A server's drive cage has an upright circuit board behind it, into which ten drives plug. Design the piece that holds the board's top edge to the cage.

Datum: the cage's middle, the upper face of its top sheet, and the plane of the board's insulated front face.

- The cage's top sheet is 1.2 mm steel and ends 2.4 mm in front of the board plane.
- The sheet has 3.3 mm rivet holes at x = -127, 12 and 127 mm and a tapped M3 hole at x = 1 mm, all 8.2 mm in front of the board plane.
- The board with its film is 2.25 mm thick. Its M3 screws come from behind, 7 mm below the datum face, at x = -126.6, -48.3, 30 and 108.3 mm.
- Drive sockets on the board reach up to 13.9 mm below the datum face.
- The drives' cooling air leaves through ten windows in the board, which must stay open. Five of them, 30 mm wide and 7 mm high, lie 4.3 to 11.3 mm below the datum face, centred at x = -150.6, -72.3, 6, 84.3 and 162.6 mm.
- Load: allow 50 N rearward as a drive is plugged in, shared with a lower support.
- The board must come off without access to the screws' far ends.
- 2,000 a year.

The board needs an upright face behind the cage's edge, and the cage offers a flat top. An angle of 1.2 mm galvanised steel joins the two, punched and folded once.

The upright leg ends 12 mm below the cage's top face, 1.9 mm above the drive sockets. The other leg is 12.7 mm deep and lies on the cage, held by three rivets and one M3 screw. At 264 mm long, the strip leaves 5 mm beyond the outer rivets' centres.

A plain upright leg would shut three of the board's ten air windows completely. Its lower edge therefore has three notches, 32 mm wide and 8 mm high, centred at x = -72.3, 6 and 84.3 mm. They clear the windows by 1 mm at each side and 0.3 mm above, and stop 2.8 mm below the bend; each board screw keeps a tab at least 31 mm wide. The film covers the same windows, so its designer is asked for three openings there, 30 mm wide and 7 mm high like the windows. The notches' edges then still bear on film.

Nobody can hold nuts inside the cage, so the four board holes are extruded and tapped. Plain 1.2 mm sheet would hold little more than two turns of an M3 thread. A 1.1 mm collar brings the thread to 2.3 mm, about four and a half turns. The collars point into the cage, so the board's side stays flat.

The model, in CadQuery:

```python
"""Backplane strip.

x runs from the cage's middle, y to the rear and z up.
The brief's datum lies at y = 122.2 (board plane) and z = 127.8 (cage's top face).
"""

import cadquery as cq

T = 1.2  # structural sheet; every inside bend radius is one thickness
RIVET_HOLE = 3.3
COLLAR_H = 1.1
CAGE_TOP = 127.8
CAGE_L = 121
BAY_PITCH = 78.3
BAY_X = [BAY_PITCH * (k - 2) for k in range(5)]
CAGE_REAR = CAGE_L + T

BACKPLANE_HIGH = [(x + 30, CAGE_TOP - 7) for x in BAY_X[:4]]
STRIP_SCREW = [(1, 114)]
STRIP_RIVETS = [(x, 114) for x in (-127, 12, 127)]
NOTCH_W, NOTCH_H = 32, 8  # round the board's air windows, 30 x 7
NOTCHES = [(x + 6, CAGE_TOP - 12) for x in BAY_X[1:4]]  # on the lower edge

# Folded sheet
strip = (
    cq.Workplane("YZ")
    .moveTo(CAGE_REAR, CAGE_TOP - 12)
    .lineTo(CAGE_REAR, CAGE_TOP - T)
    .tangentArcPoint((-2 * T, 2 * T))
    .lineTo(109.5, CAGE_TOP + T)
    .lineTo(109.5, CAGE_TOP)
    .lineTo(CAGE_L - T, CAGE_TOP)
    .tangentArcPoint((T, -T))
    .lineTo(CAGE_L, CAGE_TOP - 12)
    .close()
    .extrude(132, both=True)
)

strip = strip.cut(
    cq.Workplane("XY", origin=(0, 0, CAGE_TOP + T))
    .pushPoints(STRIP_RIVETS + STRIP_SCREW)
    .circle(RIVET_HOLE / 2)
    .extrude(2, both=True)
)

# Air notches; the lower half of each cut falls below the edge
strip = strip.cut(
    cq.Workplane("XZ", origin=(0, CAGE_L, 0))
    .pushPoints(NOTCHES)
    .rect(NOTCH_W, 2 * NOTCH_H)
    .extrude(2, both=True)
)

# Extruded and tapped M3
collar_places = cq.Workplane("XZ", origin=(0, CAGE_L, 0)).pushPoints(BACKPLANE_HIGH)
strip = strip.union(collar_places.circle((3 + T) / 2).extrude(COLLAR_H))
strip = strip.cut(
    cq.Workplane("XZ", origin=(0, CAGE_L, 0))
    .pushPoints(BACKPLANE_HIGH)
    .circle(3 / 2)
    .extrude(2, both=True)
)

result = strip
```
